We need a housing for the front end of a handwheel shaft on a plate shear's side frame. Measure from the shaft's axis and the frame's outer face.

- Drum: it runs in the housing and needs 0.3 mm end play in front. Its rim is 94.94 mm across, 5 to 29 mm out. A 38 mm boss continues to 38 mm out, where a 61 mm hub begins.
- Frame: a recess 102 mm across and 4 mm deep gives the centre. The steel around it can be tapped.
- Lock screw: M10, radial from above, 23 mm out, pressing on the rim with 6 kN. Its thread then lies 51.4 to 69.4 mm from the axis, and its head starts at 79 mm.
- Dial: 97 × 1.5 mm, bored 40 mm, in front. Three 2.5 × 6 mm grooved pins hold it at 41 mm radius, at 60°, 200° and 300° anticlockwise from the right.

Expect oil and scale. We build 500 a year.

The housing is a bearing and a clamp in one: the lock screw pushes the drum against the opposite side of the bore with 6 kN. I turn it from C45 and zinc it.

The 95 mm bore gives the drum 0.06 mm of play. It is cut in one chucking with the 101.94 mm spigot, so the drum runs true to the frame. The spigot is 3 mm long in a 4 mm recess, so the flange seats first.

The bore ends 29.3 mm out, which sets the end play. The front face at 35 mm leaves 1.5 mm between dial and hub. The 5.7 mm wall behind this face takes the dial's pins, which enter 4.5 mm and stay clear of the drum.

Three M8 screws on a 118 mm circle pass outside the drum, with 4 mm between counterbore and bore. The flange is 140 mm across, so the wall at the lock is 22.5 mm thick and holds all 18 mm of the screw's thread.

The part in CadQuery (millimetres):

```python
"""Housing. The lock drum runs in its greased bore."""

import math

import cadquery as cq

RUN = 0.06
END_PLAY = 0.3
EDGE, LEAD = 0.5, 1  # chamfers: broken edge, lead-in
SCREW_HOLE = 9
SCREWS = 3
CBORE_D, CBORE_DEPTH = 15, 9
FLANGE_D, FLANGE_T, BOLT_CIRCLE, BOLT_START = 140, 35, 118, 30
SPIGOT_D, SPIGOT_L, SPIGOT_DEPTH = 102, 3, 4
DIAL_BORE = 40
RIVET_D = 2.5
RIVET_R, RIVET_ANGLES = 41, (60, 200, 300)  # unevenly spaced: the dial goes on one way only
LOCK_Z = 23  # the lock screw's axis from the frame's outer face
LOCK_SCREW = 10
DRUM_D = 95
DRUM_W = 24
DRUM_L = 42
HUB_Z = DRUM_L - SPIGOT_DEPTH  # heights over the frame's outer face
DRUM_Z = HUB_Z - DRUM_L / 2
DRUM_ROOM = DRUM_Z + DRUM_W / 2 + END_PLAY


def polar(radius, *angles):
    return [(radius * math.cos(math.radians(a)), radius * math.sin(math.radians(a))) for a in angles]


def bolt_circle(diameter):
    return polar(diameter / 2, *range(BOLT_START, 360, 360 // SCREWS))


BOLTS = bolt_circle(BOLT_CIRCLE)
RIVETS = polar(RIVET_R, *RIVET_ANGLES)
LOCK_MOUTH = cq.Workplane("ZX", origin=(0, FLANGE_D / 2, LOCK_Z))


def half_section(*corners):
    """Half section of a turned piece; a corner is (diameter, z)."""
    return cq.Workplane("XZ").polyline([(d / 2, z) for d, z in corners]).close()


INNERMOST = cq.selectors.RadiusNthSelector(0)
OUTERMOST = cq.selectors.RadiusNthSelector(-1)

spigot = SPIGOT_D - RUN
housing = (
    half_section((DRUM_D, DRUM_ROOM), (DRUM_D, -SPIGOT_L), (spigot, -SPIGOT_L), (spigot, 0), (FLANGE_D, 0),
                 (FLANGE_D, FLANGE_T), (DIAL_BORE, FLANGE_T), (DIAL_BORE, DRUM_ROOM))
    .revolve(360, (0, 0), (0, 1))
    .faces("<Z").edges().chamfer(EDGE)
    .faces(">Z").edges(INNERMOST).chamfer(EDGE)
    .faces(">Z").edges(OUTERMOST).chamfer(LEAD)
    .edges(OUTERMOST).edges("<Z").chamfer(EDGE)
)
housing = (
    housing.copyWorkplane(cq.Workplane("XY", origin=(0, 0, FLANGE_T)))
    .pushPoints(BOLTS)
    .cboreHole(SCREW_HOLE, CBORE_D, CBORE_DEPTH)
    .pushPoints(RIVETS)
    .hole(RIVET_D)
)
housing = housing.copyWorkplane(LOCK_MOUTH).pushPoints([(0, 0)]).hole(LOCK_SCREW, FLANGE_D / 2)

result = housing
```
